A motor's can and magnets hang on its shaft through this part, at up to 8,400 rpm and 4.3 N m. Zero is the can's rear edge; plus is forward, into the can.

- Can: steel, 59 mm bore, 63 mm outside.
- Magnets: fourteen, 10 mm wide, 2.5 mm thick, against the can's bore. Rear ends at +7.7; they need even spacing.
- Shaft: 8.03 mm seat from +6.1, where its shoulder stops you, to −10.8. Key 2 mm wide and 12 long, 0.8 proud, centred at −2.3. Flats for two M4 set screws at −5, square to the key, 3.5 from the axis.
- Ahead of the shoulder: a 13 mm shim that you push on. Fixed parts outside it start at +6.7.
- Coil heads: radius 15.6 to 25, back to +0.6. Their warm air must get out.
- Cover: 70 mm bore, ends at −18.8.

Outdoors, −10 to 90 °C, light. 5,000 a year.

Can and magnets turn at up to 8,400 rpm, so can seat and shaft bore must be coaxial. Both are turned in one chucking, from 6061-T6 for its low weight; the outside is anodised.

The spigot is 59.08 mm, 0.08 mm over the can's bore. Aluminium shrinks 0.02 mm more than steel at −10 °C, so the fit stays tight. Its front edge has fourteen pockets, which leave lugs 1.5 mm high and 2 to 3 mm wide to seat and space the magnets.

The hub is 18 mm across, with a 13 mm nose that touches only the shaft's shoulder and the shim. The keyway is 1 mm deep. At the peak the key presses on its flank with 1,075 N over 0.8 x 10 mm, or 135 MPa.

Twelve rear slots, 8 mm wide and 5.5 mm deep, cut 1.3 mm into a ring channel inside and so let the air out. Two opposite slots give the hex key a straight way to the set screws.

The part in FreeCAD (millimetres):

```python
"""End bell. Levels (_Z) count from the motor's mounting face, 53.2 mm ahead of the can's rear edge; plus is forward."""

import math
import FreeCAD as App
import Part
from FreeCAD import Vector

MOTOR_D = 63
BODY_L = 64  # over the boss on the bell's rear face
LEAD_IN = 0.3
SHIM_D = 13
SHIM_T = 0.5
M4 = 4
KEY_W = 2
KEYWAY_DEPTH = 1
BASE_L = 12.2
TUBE_END_Z = -46.5
CORE_Z = -15.5
RUNNING_GAP, CAN_L, CAN_BORE = 0.5, 40.5, 59
CAN_Z = -BASE_L - RUNNING_GAP
POLES = 14
MAGNET_L = 30
MAGNET_W = 10
BELL_Z, BELL_L, BELL_CHAMFER = CAN_Z - CAN_L, 8, 1
BELL_BACK_Z = BELL_Z - BELL_L
SLOTS, SLOT_W, SLOT_DEPTH, SLOT_END_R = 12, 8, 5.5, 24.5
SPIGOT_D, SPIGOT_BORE = CAN_BORE + 0.08, 55  # pressed into the can, and still 0.02 tight at -20 C
MAGNET_SEAT_Z, LUG_H, POCKET_W = CORE_Z - MAGNET_L, 1.5, MAGNET_W + 0.2
LUG_Z = MAGNET_SEAT_Z + LUG_H
WEB_Z, CHANNEL_Z, CHANNEL_BORE = -54.5, -57, 42
HUB_BORE, HUB_D, HUB_NOSE_D, HUB_NOSE_L, BOSS_D = 8, 18, SHIM_D, 1, 22
END_PLAY = 0.1  # set last, from outside, with a second shim at the motor's front
HUB_Z = TUBE_END_Z - SHIM_T - END_PLAY
SET_SCREW_Z, SET_THREAD_R, SET_ACCESS_D, SET_ANGLES = -58.2, 12, 4.2, (90, 270)


def polar(r, angle, z=0):
    return Vector(r * math.cos(math.radians(angle)), r * math.sin(math.radians(angle)), z)


def rims(shape, *places):
    """The round edges at these (diameter, level) pairs."""
    circles = [e for e in shape.Edges if isinstance(e.Curve, Part.Circle)]
    return [e for d, z in places for e in circles
            if abs(2 * e.Curve.Radius - d) < 0.01 and abs(e.Curve.Center.z - z) < 0.01]


def radial_slot(width, angle, end_r, z, depth):
    """A slot (end_r is the radius to the centre of the round end) that runs out through the rim."""
    out_r = end_r + MOTOR_D / 2
    a, b = Vector(end_r, -width / 2, z), Vector(end_r, width / 2, z)
    c, d = Vector(out_r, width / 2, z), Vector(out_r, -width / 2, z)
    outline = Part.Wire([
        Part.Arc(a, Vector(end_r - width / 2, 0, z), b).toShape(),
        Part.makeLine(b, c), Part.makeLine(c, d), Part.makeLine(d, a)])
    slot = Part.Face(outline).extrude(Vector(0, 0, depth))
    return slot.rotated(Vector(0, 0, 0), Vector(0, 0, 1), angle)


# Hub, web, air channel, rim and spigot
profile = [
    (HUB_BORE / 2, HUB_Z), (HUB_BORE / 2, -BODY_L), (BOSS_D / 2, -BODY_L), (BOSS_D / 2, BELL_BACK_Z),
    (MOTOR_D / 2, BELL_BACK_Z), (MOTOR_D / 2, BELL_Z), (SPIGOT_D / 2, BELL_Z), (SPIGOT_D / 2, LUG_Z),
    (SPIGOT_BORE / 2, LUG_Z), (SPIGOT_BORE / 2, CHANNEL_Z), (CHANNEL_BORE / 2, CHANNEL_Z),
    (CHANNEL_BORE / 2, WEB_Z), (HUB_D / 2, WEB_Z), (HUB_D / 2, HUB_Z - HUB_NOSE_L),
    (HUB_NOSE_D / 2, HUB_Z - HUB_NOSE_L), (HUB_NOSE_D / 2, HUB_Z)]
points = [Vector(r, 0, z) for r, z in profile]
bell = Part.Face(Part.makePolygon(points + points[:1])).revolve(Vector(0, 0, 0), Vector(0, 0, 1), 360)
bell = bell.makeChamfer(BELL_CHAMFER, rims(bell, (MOTOR_D, BELL_BACK_Z), (BOSS_D, -BODY_L)))
bell = bell.makeChamfer(LEAD_IN, rims(bell, (HUB_BORE, HUB_Z), (HUB_BORE, -BODY_L), (SPIGOT_D, LUG_Z)))

# Twelve slots leave the teeth and open the air channel
slots = [radial_slot(SLOT_W, 360 / SLOTS * k, SLOT_END_R, BELL_BACK_Z, SLOT_DEPTH) for k in range(SLOTS)]
bell = bell.cut(slots)

# Pockets in the spigot seat and space the magnets
pocket = Part.makeBox(POCKET_W, POCKET_W, LUG_H,
                      Vector(SPIGOT_BORE / 2 - POCKET_W / 2, -POCKET_W / 2, MAGNET_SEAT_Z))
for k in range(POLES):
    bell = bell.cut(pocket.rotated(Vector(0, 0, 0), Vector(0, 0, 1), 360 / POLES * k))

# Keyway through the hub
bell = bell.cut(Part.makeBox(HUB_BORE / 2 + KEYWAY_DEPTH, KEY_W, BODY_L, Vector(0, -KEY_W / 2, -BODY_L)))

# Two set screws, square to the keyway, reached through opposite slots
for angle in SET_ANGLES:
    start, inward = polar(SLOT_END_R, angle, SET_SCREW_Z), polar(-1, angle)
    thread = Part.makeCylinder(M4 / 2, SLOT_END_R - HUB_BORE / 4, start, inward)
    access = Part.makeCylinder(SET_ACCESS_D / 2, SLOT_END_R - SET_THREAD_R, start, inward)
    bell = bell.cut(thread).cut(access)

result = bell.removeSplitter()
Part.show(result)
```
